A delivery robot carries its screen on a mast at the very front, ahead of the frame's last cross rail. Two bearers reach forward from that rail and hold the mast.

- Datum: front face and top of the cross rail, a 20 mm square steel tube.
- The bearers' centrelines lie 75 mm either side of the robot's middle.
- An 8 mm steel mast plate rests on them from 90 mm ahead of the rail to the front. Its side edges lie exactly over the centrelines.
- The deck's edge begins 0.8 mm outside the plate and needs support at the same level, flush with the rail's top.
- The front cover's inside is 168 mm ahead of the rail. A cable bar, 147 mm wide and 4 mm thick, hangs under both bearers 63 mm ahead of the rail. Below it, 50 mm is free.
- Load: a 250 N rearward shove at the screen, 765 mm above the rail's middle, shared by the two.
- Indoor use; 400 a year.

The shove makes 250 x 0.765 = 191 N m, so each bearer takes about 96 N m into the cross rail. I use the rail's own size, 20 mm square tube with a 2 mm wall. Its top then lies flush with the rail without packing, and its end butts squarely against the rail's face for welding. The section modulus is about 730 mm³, which gives 130 MPa. That is comfortable in S355.

The width also does a second job. The plate's edge runs along the middle of the tube, so one half of the top carries the plate and the other half the deck.

At 162 mm long, the bearer supports nearly the whole depth of the plate and stops 6 mm short of the cover. It needs no holes, since everything on it is welded or simply rests there. That leaves one square saw cut at each end.

CAD program (FreeCAD, mm):

```python
"""Mast bearer. The origin is the middle of its front end; y runs rearward to the cross rail's face, z up."""

import FreeCAD as App
import Part
from FreeCAD import Vector

TUBE = 20
TUBE_WALL = 2
FRONT_Y = -182
BEARER_FRONT_Y = -354
length = FRONT_Y - TUBE / 2 - BEARER_FRONT_Y


def rounded_bar(size, radius):
    bar = Part.makeBox(size, length, size, Vector(-size / 2, 0, -size / 2))
    long_edges = [e for e in bar.Edges if abs(e.Length - length) < 1e-6]
    return bar.makeFillet(radius, long_edges)


outer = rounded_bar(TUBE, TUBE_WALL + 1)
inner = rounded_bar(TUBE - 2 * TUBE_WALL, 1)

result = outer.cut(inner)
Part.show(result)
```
